A transformer core has three upright legs, all 90 mm deep; this part closes their upper ends. From the centre axis, the middle leg reaches ±25 mm and the outer legs run from 50 to 75 mm, with their outer faces hollowed 0.8 mm deep at the joint, on a 14 mm radius. The middle leg carries 1.39 T at 50 Hz and the flux splits equally to both sides. Two plastic rails stand along the part, their inner faces at least 45.5 mm from the axis, and an earth connection 16 mm wide and 8.5 mm high must find flat steel on one end face. Yearly need: 10,000.

Each half of this yoke carries half of the middle leg's flux, so 25 mm of height keeps it at the same 1.39 T. The other sizes follow the legs: 150 mm wide and 90 mm deep, which passes between the rails with 0.5 mm a side.

It is a stack of stamped 0.5 mm M400-50A sheets, the thin sheets keeping eddy currents down. The lower end corners continue the legs' hollow, 0.8 mm deep on a 14 mm radius, so the weld seam lies in a shallow groove and doesn't stand out from the core.

The hollow ends under 5 mm above the joint, which leaves about 20 mm of flat end face for the earth connection. An 8 mm hole passes through near each end.

CAD program (build123d, mm):

```python
"""I stack."""

from build123d import *

UP = (Align.CENTER, Align.MIN)
LEG = 25
STACK = 90
CORE_HOLE = 8
CORE_W = 6 * LEG
SEAM_R = 14
SEAM_DEPTH = 0.8

with BuildPart() as stack:
    with BuildSketch(Plane.XZ):
        Rectangle(CORE_W, LEG, align=UP)
        with Locations((0, LEG / 2)), GridLocations(CORE_W - LEG, 0, 2, 1):
            Circle(CORE_HOLE / 2, mode=Mode.SUBTRACT)
        with GridLocations(CORE_W + 2 * (SEAM_R - SEAM_DEPTH), 0, 2, 1):
            Circle(SEAM_R, mode=Mode.SUBTRACT)
    extrude(amount=STACK / 2, both=True)

result = stack.part
```
